- The part is a horizontal arm on a lifting tool. A carriage runs along a rail under it, and its inside must store at least 3 litres of vacuum.
- Datum: the front face of the upright post that carries it, at the height of the rail's seating face.
- Rail: 20 wide, from 240 to 865 out, held by ten M5 screws from below, the first at 282.5, then every 60.
- The carriage's yoke passes round it: 84 free in width, 100 free above the rail's seat.
- Vacuum line: 8 mm tube, R1/8 fitting on one side near the post.
- Ends: the post's face shuts the inner end, and a separate 5 mm plate the outer; both are welded airtight all round.
- Load: 1.3 kN from carriage and tray, centred up to 955 from the post.
- 60 per year, painted.

A closed box section is both beam and tank. A 60 x 90 x 5 section in S355 fits inside the yoke with 12 mm a side and 10 above. At 868 long it just covers the rail, and it encloses about 50 x 80 x 868 mm, or just over 3.4 l after the rounded corners.

At the post the load's moment is 1.3 x 0.955 = 1.24 kN m, and 1,240,000 / 30,800 = 40 MPa. The beam bends by under 1 mm at the carriage's outer position.

The 5 mm wall gives M5 rail screws about six turns of thread, with no inserts. Those ten threads and the R1/8 port open into the vacuum, so they need sealant. The section is sawn square, welded in, then tapped, and its seams are leak tested.

The model, in build123d:

```python
"""Beam. x runs outward and z up; the post's face is at x = -408, and the rail's seat at z = -45."""

from build123d import *

R18 = 9.73
POST_W = 70
POST_X = -443
BEAM_W = 60
BEAM_H = 90
BEAM_WALL = 5
BEAM_END = 460
RAIL_PITCH = 60
RAIL_SCREWS = 10
RAIL_GAP = 3
BEAM_PORT_X = -360  # the welded-shut beam is the vacuum reserve, 3.4 l
BLOCK_L = 78
BLOCK_PITCH = 114
LEG_X = -72
POST_FRONT = POST_X + POST_W / 2
RAIL_START = LEG_X - (BLOCK_PITCH + BLOCK_L) / 2 - RAIL_GAP
RAIL_X = (BEAM_END + RAIL_START) / 2
UP = (0, 0, 1)
FAR = (0, 1, 0)
RIGHT = (1, 0, 0)
CUT = Mode.SUBTRACT


def at(x=0, y=0, z=0, to=UP, across=None):
    """A place whose z axis points along "to"."""
    return Plane((x, y, z), across or (FAR if to[0] else RIGHT), to).location


def rod(d, z0, z1, mode=Mode.ADD):
    with Locations((0, 0, (z0 + z1) / 2)):
        Cylinder(d / 2, abs(z1 - z0), mode=mode)


def box_section(w, h, wall):
    with BuildSketch() as section:
        RectangleRounded(w, h, 2 * wall)
        RectangleRounded(w - 2 * wall, h - 2 * wall, wall, mode=CUT)
    return section.sketch


with BuildPart() as beam:
    extrude(Plane.YZ.offset(POST_FRONT) * box_section(BEAM_W, BEAM_H, BEAM_WALL), BEAM_END - POST_FRONT)
    with Locations((RAIL_X, 0)), GridLocations(RAIL_PITCH, 0, RAIL_SCREWS, 1):
        rod(5, -BEAM_H, 0, CUT)
    with Locations(at(x=BEAM_PORT_X, to=FAR)):
        rod(R18, 0, BEAM_W, CUT)

result = beam.part
```
